- Holds the upper sheath ends of two control cables on a push handle.
- Handle: steel tube, 28.6 in diameter, 3 mm wall. Datum: the tube's axis.
- The wires come off a pulley in a plane 50.5 mm to one side of that axis. The pulley's centre is 103 mm further along the tube, and the wires leave it 22 mm either side of its centre line. They may lean by a few degrees.
- Each sheath ends in an M6 adjuster, 22 long, locked with a nut 10 across flats. Both are set by hand and spanner.
- One cable works at a time. Its sheath then pushes along the tube with up to 330 N.
- Indoors, in plain view. One per machine, 300 a year.

The push acts 50 mm off the tube's axis, so the bracket is a short cantilever bent across its thickness. At the tube the arm is about 43 mm, which makes 14 N m. A neck 24 wide in 9.5 mm plate then sees 39 MPa; in 4.8 mm plate it would be about 155, with half the thread. The thick plate lets me tap the adjusters straight into it, with no nuts to weld.

It is laser-cut from S235. The end is hollowed to the tube's radius, so it sits on the tube without filing and is welded there. From the neck it widens to 50 at the holes.

The two M6 holes are 32 apart, 50.5 from the tube's axis. That leaves room for a spanner between the nuts. Each wire shifts 6 mm sideways on its way from the pulley, a lean of about 4 degrees. The outer corners are rounded by 6, as hands come near.

The model, in OpenSCAD:

```openscad
// Cable bracket.

$fn = 96;

SLAB = 9.53;
SHEET = 3.04;
HANDLE_W = 470;
HANDLE_D = 28.575;
HANDLE_HALF = (HANDLE_W - HANDLE_D) / 2;
BAR_D = 9.525;
BAR_HALF = 186;
FAN_OUT = BAR_HALF - BAR_D / 2;
PULLEY_T = 16;
WIRE_HALF = FAN_OUT - SHEET - PULLEY_T / 2;  // the cables leave the near pulley this far from the handlebar's middle
ADJUSTERS = 32;

reach = HANDLE_HALF - WIRE_HALF;
half = ADJUSTERS / 2 + 9;
eps = 0.01;

module outline() {
    flare = atan2(half - 12, reach - 9 - 10);  // the sloping sides' angle from the y axis

    // neck
    translate([-12, 0]) square([24, 10 + eps]);

    // head, flaring out from the neck to its rounded corners
    hull() {
        polygon([[-12, 10], [12, 10], [0, reach]]);
        for (side = [-1, 1]) {
            translate([side * (half - 8), reach - 9 + 8 * tan(flare / 2)]) circle(8);
            translate([side * (half - 6), reach + 9 - 6]) circle(6);
        }
    }
}

difference() {
    linear_extrude(SLAB) outline();
    translate([0, 0, -eps]) cylinder(h = SLAB + 2 * eps, d = HANDLE_D);
    for (side = [-1, 1])
        translate([side * ADJUSTERS / 2, reach, -eps])
            cylinder(h = SLAB + 2 * eps, d = 6);
}
```
